The entry door of an air shower, a 40 kg leaf with its centre 0.36 m from the pins, hangs on this upright. From the middle of its foot, with x toward the cabinet, y into the air shower and z up, three hinges lie flat on its outer face at z 297, 967 and 1637, each held by M5 screws at x 1.5, 10, 25 and 40 mm below that height; the cabinet's wall lies against its side and is bolted on with M5 screws at mid-depth, z 97, 507, 1737 and 1857. At the top it meets a header 30 mm high and 45 mm deep, whose upper face is at z 1987, in a flush corner. It stands on sealant, is wiped with alcohol, and 200 are made a year.

The header's section carries on down, so I use the same 30 × 45 × 2 mm 304 tube. Both are cut at 45° and TIG welded, which closes the tube's end and gives a flush corner. The jamb is 1986.8 mm long on its longer side.

With the door open at 90°, the leaf's weight pulls the top hinge outward with 392 × 0.36 / 1.34 = about 105 N. Three M5 screws take that easily, but a 2 mm wall is too thin to tap well, and the inside can't be reached with a nut. Blind rivet nuts solve it.

Hinges and cabinet must both lie flat, so the nuts have countersunk heads. Each seat is a Ø7 hole opened to Ø9 at the face. That countersink is 1 mm deep and leaves 1 mm of straight wall. In 1 mm tube it would end in a sharp edge.

There are thirteen seats, nine for hinges and four for the cabinet. Sawing and drilling do all of it.

CAD program (build123d, mm):

```python
"""Entry hinge jamb."""

from build123d import *

WIDTH = 1590
CABINET_W = 400
PASSAGE = WIDTH - 2 * CABINET_W
BASE_H = 50
CEILING = 2040
T = 1.2
RIVET_NUT_HOLE = 7
RIVET_NUT_HEAD = 9
FIT_PLAY = 2  # height of the sealant bed under the foot
FLOOR = BASE_H + T
FRAME_SCREW_Z = (150, 560, 1790, 1910)
TUBE_T = 2
FRAME_W, FRAME_D = 30, 45
JAMB_X, HEADER_Z = (PASSAGE - FRAME_W) / 2, CEILING - FRAME_W / 2
JAMB_LOW = FLOOR + FIT_PLAY  # on a bed of sealant
DOOR_GAP = 3
LEAF_X = PASSAGE / 2 - FRAME_W - DOOR_GAP
HINGE_X, HINGE_Z = LEAF_X + DOOR_GAP / 2, (350, 1020, 1690)
HINGE_SCREW_X, HINGE_SCREW_Z = 18, (10, 25, 40)


def tube(w, h, wall):
    with BuildSketch(mode=Mode.PRIVATE) as section:
        RectangleRounded(w, h, 1.5 * wall)
        RectangleRounded(w - 2 * wall, h - 2 * wall, 0.5 * wall, mode=Mode.SUBTRACT)
    return section.sketch


def nut_seats(face, places):
    """Countersunk holes for rivet nuts in one wall of a tube."""
    with Locations(*[face.location * Pos(*place) for place in places]):
        CounterSinkHole(RIVET_NUT_HOLE / 2, RIVET_NUT_HEAD / 2, TUBE_T, 90)


def make_latch_jamb():
    with BuildPart() as jamb:
        extrude(tube(FRAME_W, FRAME_D, TUBE_T), amount=CEILING - JAMB_LOW)
        split(bisect_by=Plane((0, 0, HEADER_Z - JAMB_LOW), z_dir=(1, 0, -1)))
        nut_seats(Plane.YZ.offset(FRAME_W / 2), [(0, z - JAMB_LOW) for z in FRAME_SCREW_Z])
    return jamb.part


with BuildPart() as jamb:
    add(make_latch_jamb())
    nut_seats(Plane.XZ.offset(FRAME_D / 2), [(HINGE_X + HINGE_SCREW_X - JAMB_X, z - h - JAMB_LOW) for z in HINGE_Z for h in HINGE_SCREW_Z])

result = jamb.part
```
